This part is the outer end plate of a mecanum wheel. It holds the outer ends of twelve rollers and passes the drive torque from hub to drum. 200 a year.

Datum: wheel centre, z along the axle and outward.

- Drum: end face at z = 54, outside diameter 152, twelve M5 threads on a 140 circle, the first at 15 degrees. The plate must centre itself on these.
- Hub: face at z = 54, six M6 threads on an 86 circle, the first at 0 degrees.
- Rollers: 35 mm across, every 30 degrees from 0. Each axle's outer end is at radius 109.5, then 41.9 mm sideways (counter-clockwise seen from outside) and z = 41.9. The axle leans 45 degrees that way, has a flat end with an M5 thread, and must be clamped square.

Peak torque is 80 Nm. One axle end sees up to 1,300 N across the axle and 445 N along it. The floor is at radius 127.

Each axle end needs a face at 45 degrees to the wheel, twelve times over. At 200 plates a year a press tool does not pay, so the plate is laser-cut from 5 mm sheet with a saw-toothed rim. Each tooth is folded 45 degrees inward into a lug. A relief 5 mm deep beside each bend frees the fold.

The load across the axle lies in the plane of the lug, whose root is 27 mm wide: 1,300 N x 15 mm / 608 mm³ = 32 MPa. The load along it bends the lug flatwise: 445 N x 15 mm / 112.5 mm³ = 59 MPa. Together that is a quarter of the yield of S355.

The flat tooth behind the fold is weaker, and sets the thickness of the sheet. The tooth is a triangle with a root 44 mm wide, but from the corner of the relief straight across to its slanting edge it measures only 22.2 mm, and both loads bend it flatwise about that line. The floor pushes the axle end inward, square to the tooth's root, 14.6 mm below the middle of the sheet and at 34 degrees to the line, so its lever is 14.6 mm x sin 34° = 8.2 mm. The load along the axle has a lever of 26.9 mm: (1,300 N x 8.2 mm + 445 N x 26.9 mm) / 92.5 mm³ = 245 MPa. The floor's push also bends the tooth edgewise, with a lever of 22.3 mm: 1,300 N x 22.3 mm / 411 mm³ = 71 MPa. Together that is 316 MPa, against a yield of 355. S235 would yield. So would thinner S355: from flatwise bending alone, a 3 mm sheet would see 595 MPa, and a 4 mm sheet about 360.

The screws into the axles are 12 mm long, and have 7 mm of thread in the axle; 10 mm screws would have only 5. The inner plate holds the rollers' other ends on the same teeth, so its designer is asked for 5 mm sheet too.

The lug's nose has a radius of 7 mm and reaches about 125 mm from the centre; a 10 mm nose would touch the floor. Three of the twelve drum holes are 5.1 mm instead of 5.5 and centre the plate. The middle stays solid and carries the torque from the six hub screws.

CAD program (CadQuery, mm):

```python
"""Outer plate right hand."""

import math
import cadquery as cq

WHEEL_RADIUS = 127
ROLLERS = 12
ROLLER_SLANT = 45
ROLLER_RADIUS = 17.5
ROLLER_LENGTH = 116
ROLLER_CIRCLE = WHEEL_RADIUS - ROLLER_RADIUS
BUSH_FLANGE = 1
END_PLAY = 0.6
DRUM_WIDTH = 108
WHEEL_PLATE = 5  # in 3 or 4 mm sheet the flat teeth would yield at peak load
DRUM_CIRCLE, HUB_CIRCLE, TOOTH_ROOT, TOOTH_TIP, TAB_RADIUS = 70, 43, 87, 114, 7
AXLE_LENGTH = ROLLER_LENGTH + 2 * BUSH_FLANGE + END_PLAY  # its screws draw both lugs onto its ends, so sheet and folds have no say in the end play
CLEARANCE = {3: 3.4, 4: 4.5, 5: 5.5, 6: 6.6, 8: 9}


def sin(degrees):
    return math.sin(math.radians(degrees))


def cos(degrees):
    return math.cos(math.radians(degrees))


def tan(degrees):
    return math.tan(math.radians(degrees))


TAB_OFFSET = AXLE_LENGTH / 2 * sin(ROLLER_SLANT)
TAB_REACH = (DRUM_WIDTH / 2 - TAB_OFFSET) / sin(ROLLER_SLANT)
BEND_Y = TAB_OFFSET - TAB_REACH * cos(ROLLER_SLANT)


def wheel_tab():
    """The lug that one tooth folds inward, square to its roller's axle."""
    setback, face = WHEEL_PLATE * tan(ROLLER_SLANT / 2), DRUM_WIDTH / 2
    root, inner, outer = setback - TAB_REACH, TOOTH_ROOT - ROLLER_CIRCLE, TOOTH_TIP - ROLLER_CIRCLE
    bend = (
        cq.Workplane("XZ", origin=(0, BEND_Y - setback, 0))
        .polyline([(TOOTH_ROOT, face), (TOOTH_TIP, face), (TOOTH_TIP, face + WHEEL_PLATE), (TOOTH_ROOT, face + WHEEL_PLATE)])
        .close()
        .revolve(ROLLER_SLANT, (0, face - WHEEL_PLATE), (-1, face - WHEEL_PLATE))
    )
    seat = cq.Plane(
        origin=(ROLLER_CIRCLE, TAB_OFFSET, AXLE_LENGTH / 2 * cos(ROLLER_SLANT)),
        xDir=(1, 0, 0),
        normal=(0, sin(ROLLER_SLANT), cos(ROLLER_SLANT)),
    )
    nose = [(TAB_RADIUS * cos(a), TAB_RADIUS * sin(a)) for a in (-12, 59, 130)]
    lug = (
        cq.Workplane(seat)
        .moveTo(*nose[0])
        .threePointArc(nose[1], nose[2])
        .lineTo(inner, root + 8)
        .lineTo(inner, root)
        .lineTo(outer, root)
        .close()
        .moveTo(0, 0)
        .circle(5.3 / 2)  # ISO 273 close fit for M5
        .extrude(WHEEL_PLATE)
    )
    return bend.union(lug)


tangent, teeth = BEND_Y - WHEEL_PLATE * tan(ROLLER_SLANT / 2), []
relief = TOOTH_ROOT - WHEEL_PLATE
for k in range(ROLLERS):
    angle = 360 * k / ROLLERS
    for x, y in ((TOOTH_TIP, tangent - 1.5), (TOOTH_TIP, tangent), (TOOTH_ROOT, tangent), (TOOTH_ROOT, tangent - 2), (relief, tangent - 2)):
        teeth.append((x * cos(angle) - y * sin(angle), x * sin(angle) + y * cos(angle)))

tab = wheel_tab()
plate = cq.Workplane("XY", origin=(0, 0, DRUM_WIDTH / 2)).polyline(teeth).close().extrude(WHEEL_PLATE)
for k in range(ROLLERS):
    plate = plate.union(tab.rotate((0, 0, 0), (0, 0, 1), 360 * k / ROLLERS))

for k in range(4):  # every fourth screw is a close fit, and centres the plate on the drum
    plate = (
        plate.faces(">Z")
        .workplane(origin=(0, 0, 0))
        .polarArray(DRUM_CIRCLE, 15 + 360 * k / ROLLERS, 360, ROLLERS // 4)
        .hole(CLEARANCE[5] if k else 5.1)
    )
plate = plate.faces(">Z").workplane(origin=(0, 0, 0)).polarArray(HUB_CIRCLE, 0, 360, 6).hole(CLEARANCE[6])

result = plate
```
